Two lead batteries, 5.9 kg each, stand side by side on a rubber pad in the cart and must stay put when it is knocked or carried. Design what holds them down from above.

The datum is the middle of the joint between them, at lid level. Together they measure 154 mm along the cart and 181 mm across it. Two upright M6 rods stand on the centre line, 90 mm before and behind the datum, and end 12 mm above the lids. The live terminals lie 72 mm to the left and right; stay 30 mm away from them. Overhead there is 35 mm of room. Reckon with 350 N upward, which is three times the batteries' weight. The technician takes it off to change batteries. One per cart, 60 a year.

The load lifts both lids between rods 180 mm apart, so this is a short beam. A flat strip of 3 mm steel would bow by about 1.4 mm under 350 N and let the batteries work. Turning up both long edges to 18 mm makes the same sheet some 60 times stiffer, and the stress falls to 9 N m / 482 mm³ = 19 MPa.

It is mild steel, 3.04 mm thick, laser-cut, bent to a channel and zinc-plated. The flat back lies on the lids and the edges point up into the free room, so nothing digs into the plastic. The 44 mm width keeps the metal 50 mm from the terminals' centres.

Two 6.6 mm holes, 180 mm apart, drop over the rods, and there is room between the upturned edges for a nut and a 10 mm ring spanner, whose handle leaves by the open end. A socket 25 mm long would reach 28 mm above the lids, and the 7 mm left overhead is too little for its ratchet. At 206 mm long it has 13 mm beyond each hole's centre. The upper corners are rounded by 4 mm for the hands that lift it out.

The part in CadQuery (millimetres):

```python
"""Battery strap."""

import cadquery as cq

SHEET_T = 3.04
SHEET_R = 4
CLEAR = {3: 3.4, 4: 4.5, 5: 5.5, 6: 6.6, 8: 9}  # ISO 273 medium
BOARD_R = 4
STRAP_L = 206
STRAP_W = 44
STRAP_H = 18
ROD_PITCH = 180


def channel(width, depth, length, thickness, radius):
    """A bent U along y, by its outside sizes: its back lies on the XY plane."""
    inside = (
        cq.Workplane("XY", origin=(0, 0, thickness))
        .box(width - 2 * thickness, length, depth - thickness, centered=(True, True, False))
        .edges("|Y and <Z")
        .fillet(radius)
    )
    return (
        cq.Workplane("XY")
        .box(width, length, depth, centered=(True, True, False))
        .edges("|Y and <Z")
        .fillet(radius + thickness)
        .cut(inside)
    )


strap = (
    channel(STRAP_W, STRAP_H, STRAP_L, SHEET_T, SHEET_R)
    .edges("|X and >Z")
    .fillet(BOARD_R)
    .faces("<Z")
    .workplane(origin=(0, 0, 0))
    .rarray(1, ROD_PITCH, 1, 2)
    .hole(CLEAR[6])
)

result = strap
```
